This skin closes the underside of a drone's left wing outside the rotor boom. In mm, x from the aircraft's centre and y aft of the wing root's leading edge, it runs from the boom fairing at x 396.5 to the wing tip at x 1110. The chord falls from 209 to 143. It meets the upper skin at the leading and trailing edges, and is supported from inside by a foam core and ribs, with free widths up to 15 where bending strains it. Load and sun together strain it there by 0.35%. It must leave room for an aileron outside x 788, hinged on a line from y 162.8 there to y 148.1 at x 1164; for a servo block, 42 x 48, about x 824, y 108; and for a pitot mount, 24 wide and 20 deep, in the leading edge at x 767. 120 a year, painted for outdoor use.

A thin shell 713 mm long, with one smooth face, is vacuum-formed in ABS. One simple tool covers 120 a year, and the sheet follows the wing's taper without a joint.

The thickness comes from buckling. A strip 15 mm wide between supports buckles at about 3.75 (t/15)². With 0.5 mm that is 0.42%, above the 0.35% expected; with 0.4 mm it would be 0.27%, and the skin would ripple.

The openings are routed after forming, with inside corners of 3.5 mm or more for the cutter. The servo window and the pitot notch are 0.1 mm larger all round than the pieces that fill them, for glue. The aileron's notch begins 3 mm ahead of the hinge line and runs out through the tip end, so the skin ends in front of the moving surface. Along the leading edge the skin stops 0.05 mm short of the chord plane, which leaves half a glue line.

The part in build123d (millimetres):

```python
"""Left outer skin."""

import math
from bisect import bisect
from functools import cache
from build123d import *

BOND = 0.1
ROOT_X, TIP_X = 84, 1110
ROOT_CHORD, LEAD_SWEEP, TRAIL_SWEEP = 238, 2, 3.3
WING_FOIL = ((0, 2.1, 4.4, 6.4, 8.1, 9.2, 9.5, 9, 7.3, 4.2, 0), (0, 1.4, 2.2, 2.6, 2.7, 2.6, 2.3, 1.85, 1.3, 0.7, 0), 0.9)
SKIN = 0.5
ROUTED_R = 3.5  # inside corners of the skins
LATCH_X = (70, 126)
LATCH_Y = 40
LATCH_W = 27
BOX_X = (285.5, 396.5)  # here the boom's fairing is the wing's underside
HUMP_Y, HUMP_W = 172, 27  # and here it comes through the upper skin
AILERON_X = (788, 1164)
AILERON_SHARE = 0.8
PITOT_X = 767
PITOT_W = 24
PITOT_BACK = 20
SERVO = (30, 30, 10)
SERVO_SHAFT = 6
SERVO_X = 5
PUSHROD = 62
BOOM_X = 376
CUT = Mode.SUBTRACT


def tan(degrees):
    return math.tan(math.radians(degrees))


def faired(rows, at):
    """The row at `at` on natural cubic splines through the rows."""
    t = [r[0] for r in rows]
    h = [b - a for a, b in zip(t, t[1:])]
    k, out = min(max(bisect(t, at) - 1, 0), len(h) - 1), [at]
    for v in list(zip(*rows))[1:]:
        c, d, bend = [0], [0], [0] * len(t)
        for i in range(1, len(h)):
            pivot = 2 * (h[i - 1] + h[i]) - h[i - 1] * c[-1]
            c.append(h[i] / pivot)
            d.append((6 * ((v[i + 1] - v[i]) / h[i] - (v[i] - v[i - 1]) / h[i - 1]) - h[i - 1] * d[-1]) / pivot)
        for i in range(len(h) - 1, 0, -1):
            bend[i] = d[i] - c[i] * bend[i + 1]
        b = (at - t[k]) / h[k]
        out.append((1 - b) * v[k] + b * v[k + 1] + (((1 - b) ** 3 - 1 + b) * bend[k] + (b ** 3 - b) * bend[k + 1]) * h[k] ** 2 / 6)
    return out


def steps(a, b, count):
    return [a + (b - a) * k / count for k in range(count + 1)]


def foil_point(foil, u, chord, inset=0, fat=1, grow=(0, 0)):
    """A point (along, up) of an aerofoil; u runs from -1 under the trailing edge round the nose to 1 above it."""
    upper, lower, tail = foil
    rows = [(k / 10, upper[k] if k > 0 else -lower[-k]) for k in range(-10, 11)]
    swell = lambda w: grow[w < 0] * math.copysign(math.sin(math.pi * abs(w) ** 1.2) ** 0.8 if abs(w) < 1 else 0, w)
    on = lambda w: Vector(chord * w * w, faired(rows, w)[1] * chord * fat / 100 + tail * w * abs(w) + swell(w))
    along = (on(u + 0.001) - on(u - 0.001)).normalized()
    point = on(u) + Vector(along.Y, -along.X) * inset
    return point.X, point.Y


def foil_wire(place, foil, nose, chord, inset=0, end=1, count=20, **shape):
    """An aerofoil section, cut off square at the share `end` of its chord."""
    spots = [foil_point(foil, u, chord, inset, **shape) for u in steps(-math.sqrt(end), math.sqrt(end), count)]
    points = [Vector(*place(nose + a, b)) for a, b in spots]
    return Wire([Edge.make_spline(points, parameters=list(range(count + 1))), Edge.make_line(points[-1], points[0])])


def lead(x):
    return (x - ROOT_X) * tan(LEAD_SWEEP)


def trail(x):
    return ROOT_CHORD - (x - ROOT_X) * tan(TRAIL_SWEEP)


def wing_z(x, y, side=1):
    """Height of the wing's upper (1) or lower (-1) surface over the chord plane."""
    chord = trail(x) - lead(x)
    return foil_point(WING_FOIL, side * math.sqrt((y - lead(x)) / chord), chord)[1]


def wing_wire(x, inset=0, end=1):
    return foil_wire(lambda y, z: (x, y, z), WING_FOIL, lead(x), trail(x) - lead(x), inset, end)


@cache
def wing(x0, x1, inset=0, end=1):
    return Solid.make_loft([wing_wire(x, inset, end) for x in (x0, x1)], True)


def upright(outline, z0, z1):
    """A plan outline raised from z0 to z1."""
    return Part([Solid.extrude(face.moved(Pos(0, 0, z0)), (0, 0, z1 - z0)) for face in outline.faces()])


def aim(at, z, x=None):
    return Plane(at, x_dir=x, z_dir=z).location


def spot(frame, *point):
    return (frame * Pos(*point)).position


def hinge_point(x):
    y = lead(x) + AILERON_SHARE * (trail(x) - lead(x))
    return Vector(x, y, (wing_z(x, y) + wing_z(x, y, -1)) / 2)


def aileron_frame(side=1):
    """In the wing: x along the hinge toward the left, from the aileron's inner end; y aft."""
    a, b = (Vector(side * p.X, p.Y, p.Z) for p in map(hinge_point, AILERON_X))
    along = (b - a) * side
    return aim(a, along.cross(Vector(0, 1, 0)), along)


def cover_frame(out, aft):
    return Pos(out * (SERVO_X + SERVO[0] / 2), aft * (SERVO[1] / 2 - SERVO_SHAFT) - PUSHROD, 0)


AILERON_HORN = 22  # from the inner end


def latch_recess(grow=0):
    """The wing latch's recess in plan, in the left wing's frame."""
    with BuildSketch() as outline:
        with Locations(((LATCH_X[0] + LATCH_X[1]) / 2, LATCH_Y)):
            Rectangle(LATCH_X[1] - LATCH_X[0] + 2 * grow, LATCH_W + 2 * grow)
        inner, outer = outline.vertices().group_by(Axis.X)
        fillet(outer, 12 + grow)
        fillet(outline.vertices().group_by(Axis.X)[0], 3 + grow)
    return outline.sketch


def rounded(points, radius):
    with BuildSketch() as outline:
        Polygon(*points, align=None)
        fillet(outline.vertices(), radius)
    return outline.sketch


def hump_outline(grow=0):
    half = HUMP_W / 2 + grow
    return rounded([(BOOM_X - half, HUMP_Y - grow), (BOOM_X + half, HUMP_Y - grow), (BOOM_X + half, 250), (BOOM_X - half, 250)], 8 + grow)


def pitot_outline(grow=0):
    half, back = PITOT_W / 2 + grow, lead(PITOT_X) + PITOT_BACK + grow
    return rounded([(PITOT_X - half, 0), (PITOT_X + half, 0), (PITOT_X + half, back), (PITOT_X - half, back)], ROUTED_R + 0.5 + grow)


def aileron_outline():
    return rounded([tuple(spot(aileron_frame(), x, y, 0))[:2] for x, y in ((-0.5, -3), (340, -3), (340, 60), (-0.5, 60))], ROUTED_R)


def servo_outline(grow=0):
    middle = aileron_frame() * Pos(AILERON_HORN, 0, 0) * cover_frame(1, 1)
    return rounded([tuple(spot(middle, x - 4, y, 0))[:2] for x, y in ((-21 - grow, -24 - grow), (21 + grow, -24 - grow), (21 + grow, 24 + grow), (-21 - grow, 24 + grow))], ROUTED_R + grow)


def skin_cuts(face, side):
    """What the router takes out of the upper (1) or the outer lower (-1) skin."""
    own = [("latch notch", latch_recess(2)), ("boom notch", hump_outline(BOND))] if face > 0 else [("servo window", servo_outline(BOND))]
    return own + [("pitot notch", pitot_outline(BOND))] * (side > 0) + [("aileron notch", aileron_outline())]


OUTER_SKIN = (BOX_X[1] + BOND, TIP_X - BOND)
span = OUTER_SKIN
face = -1
side = 1
cuts = skin_cuts(-1, 1)

with BuildPart() as p:
    add(wing(*span))
    add(wing(span[0] - 1, span[1] + 1, SKIN, 0.997), mode=CUT)
    split(bisect_by=Plane.XY.offset(face * BOND / 2), keep=Keep.TOP if face > 0 else Keep.BOTTOM)
    for _, outline in cuts:
        add(upright(outline, -30, 30), mode=CUT)
    if side < 0:
        mirror(about=Plane.YZ, mode=Mode.REPLACE)

result = p.part
```
